Job: close the belt drive in the left prong of a robot's wrist fork against spatter, dust and knocks.

Datum: the wrist's tilt axis, y back and z up, on the prong's flat outer face. The prong's outline wraps three circles: radius 57 mm round the axis, 60 mm round (190, 40) and 39 mm round (356, 61). Its lower edge runs straight from the 57 mm circle to the 39 mm one, and passes 5 mm inside the 60 mm one. M4 threads are at (−29, ±42), (85, 71), (85, −33), (200, 93), (200, −7), (300, 93), (300, 15) and (386, 61). A foam gasket with 1 mm metal spacers at the screws lies between.

Two pulleys turn inside: 42 mm across at the axis and 36 mm across at (238, 56). Pulleys and shafts stand up to 10.5 mm proud of the prong's face.

The fork has to pass between clamps, so stay within 20 mm of that face. 300 a year, painted like the arm.

The pulleys stand proud of the prong, so a flat plate won't do. The cover needs a shallow dome on a flat rim. Spatter and knocks rule out thin plastic, and 300 a year suits a sand casting in A356 with only the joint face and the screw holes machined.

The dome's inside stays as cast. Its roof lies 14 mm from the prong's face with the gasket in place, so it clears the pulleys by 3.5 mm, enough for a raw surface. The roof is 4 mm thick, which puts the outside at 18 mm. The dome's flanks lean 14 degrees, so it leaves the sand easily and glances off a clamp.

The rim is 4 mm thick. Each screw head sits in an 8 mm counterbore that leaves 3 mm of metal, drawn down on the spacers, so the foam cannot let the screws work loose. At the front the rim is narrow, and the counterbores there cut into the foot of the dome.

CAD program (CadQuery, mm):

```python
"""Left prong cover.

From the tilt axis x runs back and y up, the brief's y and z. The joint face lies at z = -88, and the dome stands out toward -z.
"""

from math import acos, atan2, cos, degrees, hypot, pi, radians, sin, tan
import cadquery as cq

CLEARANCE = {3: 3.4, 4: 4.5, 5: 5.5, 6: 6.6, 8: 9, 10: 11, 12: 13.5}
COUNTERBORE = {3: 6, 4: 8, 5: 10, 6: 11, 8: 15, 10: 18, 12: 20}


def polar(r, angle, at=(0, 0)):
    return (at[0] + r * cos(radians(angle)), at[1] + r * sin(radians(angle)))


def arcs(outline, inset=0):
    """Start, middle and end of each arc of an outline, a list of circles (u, v, r) that it wraps anticlockwise."""
    normals = [atan2(b[1] - a[1], b[0] - a[0]) - acos((a[2] - b[2]) / hypot(b[0] - a[0], b[1] - a[1])) for a, b in zip(outline, outline[1:] + outline[:1])]
    found = []
    for k, (u, v, r) in enumerate(outline):
        sweep = (normals[k] - normals[k - 1]) % (2 * pi)
        found.append([polar(r - inset, degrees(normals[k - 1] + f * sweep), (u, v)) for f in (0, 0.5, 1)])
    return found


def slab(outline, a, b, draft, edge=0):
    """A cast body from level a down to level b that narrows on the way; edge is the radius round its lower end."""
    body = cq.Workplane("XY")
    for z in (a, b):
        bends = arcs(outline, abs(z - a) * tan(radians(draft)))
        body = body.copyWorkplane(cq.Workplane("XY", origin=(0, 0, z))).moveTo(*bends[0][0])
        for (start, middle, end), following in zip(bends, bends[1:] + bends[:1]):
            body = body.threePointArc(middle, end).lineTo(*following[0])
        body = body.close()
    body = body.loft(ruled=True)
    return body.faces("<Z").edges().fillet(edge) if edge else body


STOCK = 3  # on cast faces that are machined
GASKET_GAP = 1
PRONG = [(0, 0, 57), (356, 61, 39), (190, 40, 60)]
PRONG_FACE = 88
COVER_FLANGE, COVER_TOP = 92, 105  # with the gasket in place the raw inside clears shafts and pulleys by 3.5
COVER_SCREW = 4
COVER_SPOTS = [polar(51, 125), (85, 71.3), (200, 93.3), (300, 93.3), (386, 61), (300, 15.4), (200, -6.9), (85, -33.1), polar(51, 235)]
COVER_HEAD = PRONG_FACE + 3
COVER_HUMP = [(0, 0, 51), (345, 60, 25), (190, 40, 45)]

# casting
flange = slab([(y, z, r - 1) for y, z, r in PRONG], STOCK - PRONG_FACE, -COVER_FLANGE, draft=2)
hump = slab(COVER_HUMP, 1 - COVER_FLANGE, -COVER_TOP, draft=14, edge=4)
inside = slab([(y, z, r - 5.5) for y, z, r in COVER_HUMP], STOCK + 1 - PRONG_FACE, 4 - COVER_TOP, draft=8, edge=1.5)

cover = flange.union(hump)
# round the foot of the hump, the inner outline of the flange's outer face
cover = (
    cover.faces("|Z").faces("<Z[1]")
    .wires(cq.selectors.LengthNthSelector(0))
    .edges()
    .fillet(2)
)
cover = cover.cut(inside)

# machining
face = cq.Workplane("XY", origin=(-62, -62, -PRONG_FACE)).box(462, 167, STOCK + 2, centered=False)
screws = (
    cq.Workplane("XY", origin=(0, 0, -PRONG_FACE))
    .pushPoints(COVER_SPOTS)
    .circle(CLEARANCE[COVER_SCREW] / 2)
    .extrude(PRONG_FACE - COVER_HEAD - 0.5)
)
heads = (
    cq.Workplane("XY", origin=(0, 0, -COVER_HEAD))
    .pushPoints(COVER_SPOTS)
    .circle(COUNTERBORE[COVER_SCREW] / 2)
    .extrude(COVER_HEAD - COVER_TOP - 1)
)

result = cover.cut(face).cut(screws).cut(heads)
```
